Two motor leads, each 3.6 mm thick, leave a coil that a robot's wrist winds and unwinds, and this part must hold them on the forearm so that the coil's light tugs do not reach the plugs behind. The leads run parallel, 14 mm apart, on a flat machined face, which is the datum; midway between them and square to their run, two M3 threads lie 38 mm apart, a foam pad 23 mm wide, 10 mm long and 12 mm high when free is to press on the leads, and a cover's roof stands 17.5 mm above the face. The place is dry and closed, and 200 arms a year need one each.

Bare metal would cut into the leads, so the clamp is a stiff bridge and the foam does the gripping. It is a 10 mm wide strip of 1 mm DC01 steel, cut by laser, bent four times and zinc plated.

The bridge is 25.2 mm wide inside, which leaves about 1 mm on each side of the pad, and 12 mm high. Over each lead the pad is pressed from 12 to 8.4 mm, or by 30%. The feet sit flat on the face, so tightening the screws cannot crush the leads further.

Each foot has a 3.4 mm hole, set far enough from the 0.8 mm inner bend for a button head to lie flat. The top is 13 mm above the face, 4.5 mm below the cover.

The model, in FreeCAD:

```python
"""Cable clamp."""

import math
import FreeCAD as App
import Part
from FreeCAD import Vector

CLEAR = {3: 3.4, 4: 4.5, 5: 5.5, 6: 6.6, 8: 9, 10: 11}


class Saddle:
    """A bridge on two feet. Its inside is sized as if for two rows of 4.4 mm leads, so many columns wide, with a liner round them; here it holds a foam pad instead, which presses on two single leads."""

    def __init__(self, columns, span):
        self.columns = columns
        self.span = span

    @property
    def wide(self):
        return self.columns * LOOM_LEAD + 2 * LINER[1]

    @property
    def length(self):
        return self.span + SADDLE_BREADTH


LOOM_LEAD = 4.4
LINER = (2, 1.6, 14)
SADDLE = Saddle(5, 38)
SADDLE_HIGH = 2 * (LOOM_LEAD + LINER[1])
SADDLE_BREADTH = 10
SADDLE_T = 1
SADDLE_BEND = 0.8
saddle = SADDLE

wide, high, t, r = saddle.wide, SADDLE_HIGH, SADDLE_T, SADDLE_BEND

# Corners of the section: x, z, bend radius
half = [(saddle.length / 2, 0, 0), (saddle.length / 2, t, 0), (wide / 2 + t, t, r), (wide / 2 + t, high + t, r + t)]
corners = half + [(-x, z, radius) for x, z, radius in reversed(half)]
corners += [(-wide / 2, 0, r + t), (-wide / 2, high, r), (wide / 2, high, r), (wide / 2, 0, r + t)]
points = [Vector(x, -SADDLE_BREADTH / 2, z) for x, z, radius in corners]
radii = [radius for x, z, radius in corners]

section = []
for i, p in enumerate(points):
    j = (i + 1) % len(points)
    back = (points[i - 1] - p).normalize()
    ahead = (points[j] - p).normalize()
    start = p + back * radii[i]
    end = p + ahead * radii[i]
    if radii[i] > 0:
        middle = p + (back + ahead) * (radii[i] * (1 - math.sqrt(0.5)))
        section.append(Part.Arc(start, middle, end).toShape())
    section.append(Part.LineSegment(end, points[j] - ahead * radii[j]).toShape())

clamp = Part.Face(Part.Wire(section)).extrude(Vector(0, SADDLE_BREADTH, 0))
for x in (-saddle.span / 2, saddle.span / 2):
    clamp = clamp.cut(Part.makeCylinder(CLEAR[3] / 2, t + 2, Vector(x, 0, -1)))

result = clamp
Part.show(result)
```
